I need the fixed half of the deck inside a battery-powered video case; a hinged hatch covers the other half. Sizes are from the case's centre, x to the right and y to the rear.

The case's walls stand at x = 119.7 and y = ±87.7. A ledge 9 mm thick, for 2.9 mm tapping screws, runs inside them and is 10.7 mm wide. The hatch's hinge pin is at x = 27, and its leaf has M2.5 screws at x = 33, y = -60, 0 and 60.

The panel holds a voltmeter with a body of 35.7 x 21.7 mm, three toggle switches on M6 bushes, and two sockets on M8 bushes, one for charging and one for video. One switch belongs to the charging socket. A cable to the lid leaves near the right rear corner, through a grommet for an 8 mm hole and 3 mm wall.

People work it with gloves on. Fifty a year.

Gloved fingers decide the layout. I space the three toggles at least 36 mm apart, and put the charging switch 19 mm behind its own socket, so the pair reads as one. The voltmeter sits behind them, where a hand on the switches doesn't hide it.

The panel is routed from 3 mm ABS. It insulates, suits the grommet, and at this volume needs no tool. It runs from x = 28 to 118 and to y = ±86, which leaves 1 mm to the hinge's line and 1.7 mm to the walls. The outer corners have a 9 mm radius to follow the case.

Four 3.2 mm holes at y = ±81 fall on the ledge. The bushes get 0.2 mm of play, with holes of 6.2 and 8.2 mm. The meter's window is 36 x 22 mm with the cutter's 1.6 mm corners. Three 2.7 mm holes take the hinge.

CAD program (FreeCAD, mm):

```python
"""Switch panel."""

import FreeCAD as App
import Part
from FreeCAD import Vector

M3_CLEAR = 3.2
CORNER = 1.6  # inside corners of routed plates
GROMMET_HOLE = 8
PANEL_T = 3
PANEL_L = 236
PANEL_W = 172
PANEL_R = 9
SPLIT_X = 27
HATCH_GAP = 2
HINGE_SCREW_YS = (-60, 0, 60)
HINGE_SCREW_X = 6
HINGE_HOLE = 2.7
PANEL_CORD = (101, 68)
PANEL_SCREWS = [(x, y * 81) for x in (44, 106) for y in (-1, 1)]
METER_AT, METER_SIZE = (70, 29), (36, 22)
TOGGLES, JACKS, TOGGLE_HOLE, JACK_HOLE = [(90, 5), (53, -33), (90, -31)], [(57, -52), (96, -51)], 6.2, 8.2


def holes(d, points):
    return [Part.makeCylinder(d / 2, PANEL_T + 2, Vector(x, y, -1)) for x, y in points]


def upright_edges(shape):
    return [e for e in shape.Edges if abs(e.CenterOfMass.z - PANEL_T / 2) < 0.01]


HINGE_SCREWS = [(SPLIT_X + HINGE_SCREW_X, y) for y in HINGE_SCREW_YS]

left = SPLIT_X + HATCH_GAP / 2
p = Part.makeBox(PANEL_L / 2 - left, PANEL_W, PANEL_T, Vector(left, -PANEL_W / 2, 0))
p = p.makeFillet(1, [e for e in upright_edges(p) if e.CenterOfMass.x < left + 0.01])
p = p.makeFillet(PANEL_R, [e for e in upright_edges(p) if e.CenterOfMass.x > PANEL_L / 2 - 0.01])

meter = Part.makeBox(
    METER_SIZE[0], METER_SIZE[1], PANEL_T,
    Vector(METER_AT[0] - METER_SIZE[0] / 2, METER_AT[1] - METER_SIZE[1] / 2, 0),
)
meter = meter.makeFillet(CORNER, upright_edges(meter))

p = p.cut(
    [meter]
    + holes(M3_CLEAR, PANEL_SCREWS)
    + holes(TOGGLE_HOLE, TOGGLES)
    + holes(JACK_HOLE, JACKS)
    + holes(GROMMET_HOLE, [PANEL_CORD])
    + holes(HINGE_HOLE, HINGE_SCREWS)
)

result = p
Part.show(result)
```
